We need the piece that keeps the front bearing's outer ring in its seat in a servo motor. Measure from the bearing boss's rear face, which is 83 mm across.

- The outer ring is 62 mm in diameter and stands 2.2 mm proud of that face; it may be 0.12 mm narrow.
- The shield has four 4.5 mm holes on a 72 mm circle, at 45° to the vertical. M4 screws come through from the front and end 4.7 mm behind the face. Nobody can reach the rear side once the motor is closed.
- A 4 mm spring pin, up to 4.6 mm across where free, stands 4 mm out of the face, 36 mm below the axis.
- A 40 mm shaft collar turns in the middle.
- Plastic winding guards begin 6.2 mm behind the face from radius 39.5 mm, live copper 7.2 mm behind it from radius 41 mm. Keep 2.5 mm from copper.

The load is a rearward push when the pulley is fitted. 3,000 a year.

The ring must clamp the bearing, not the boss. A recess 2 mm deep over a ring that stands 2.2 mm proud leaves 0.2 mm at the boss, and still 0.08 mm with the narrowest bearing. The recess is 62.3 mm wide, so the bearing centres the retainer. Behind it the bore is 54 mm: it laps the outer ring by 4 mm all round and clears the turning collar.

The screws come from the front and nothing can be held behind, so the four threads are in the retainer itself. It is 5 mm thick, which gives M4 about 4.5 mm of thread. A hole over the pin sets the threads opposite the screws. The usual 4.5 mm would be 0.1 mm less than the pin's free end can be, and the retainer could jam on the pin. So the hole is 5 mm, which also leaves room for the 0.15 mm that the retainer can move sideways on the bearing.

The outside is 82 mm. A 1.5 mm chamfer at the rear edge would keep the 2.5 mm to the copper only while the retainer sits central. Moved 0.15 mm aside on the bearing, it would come within 2.41 mm. So the chamfer is 2 mm, which leaves 2.7 mm even then.

Mild steel is strong enough for this load. All faces but the holes are round, so it is turned from tube, then drilled, tapped and zinc-plated.

The part in FreeCAD (millimetres):

```python
"""Bearing retainer. z = 0 is its front face, 0.2 behind the boss's rear face; z runs rearward and y up."""

import math
import FreeCAD as App
import Part
from FreeCAD import Vector

DOWEL_HOLE_D = 5  # the spring pin is up to 4.6 across where free, and the retainer can sit 0.15 aside
LEAD_IN = 0.5
RELIEF_D = 54
FRONT_BEARING = (30, 62, 16)
RETAINER_D, RETAINER_T, RETAINER_STEP, RETAINER_PLAY, RETAINER_PCD = 82, 5, 2, 0.3, 72
RETAINER_DOWEL_SPOT, RETAINER_CHAMFER = (0, -RETAINER_PCD / 2), 2  # the chamfer leaves 2.7 to the copper with the retainer 0.15 aside


def polar(r, angle):
    return r * math.cos(math.radians(angle)), r * math.sin(math.radians(angle))


def bolt_circle(d, count, start=0):
    return [polar(d / 2, start + k * 360 / count) for k in range(count)]


RETAINER_SPOTS = bolt_circle(RETAINER_PCD, 4, 45)


def half_section(points):
    """The half section of a turned shape, from (diameter, z) corners."""
    corners = [Vector(d / 2, 0, z) for d, z in points]
    return Part.Face(Part.makePolygon(corners + corners[:1]))


def hole(d, spot):
    return Part.makeCylinder(d / 2, RETAINER_T + 2, Vector(*spot, -1))


RETAINER_SEAT_D = FRONT_BEARING[1] + RETAINER_PLAY
RETAINER_BORE = [(RETAINER_SEAT_D + 2 * LEAD_IN, 0), (RETAINER_SEAT_D, LEAD_IN), (RETAINER_SEAT_D, RETAINER_STEP), (RELIEF_D, RETAINER_STEP)]
RETAINER_FRONT = [(RETAINER_D - 2 * LEAD_IN, 0), (RETAINER_D, LEAD_IN)]
RETAINER_BACK = [(RETAINER_D, RETAINER_T - RETAINER_CHAMFER), (RETAINER_D - 2 * RETAINER_CHAMFER, RETAINER_T)]

section = half_section([*RETAINER_BORE[::-1], *RETAINER_FRONT, *RETAINER_BACK, (RELIEF_D, RETAINER_T)])
retainer = section.revolve(Vector(0, 0, 0), Vector(0, 0, 1), 360)
holes = [hole(4, spot) for spot in RETAINER_SPOTS]
holes.append(hole(DOWEL_HOLE_D, RETAINER_DOWEL_SPOT))

result = retainer.cut(holes)
Part.show(result)
```
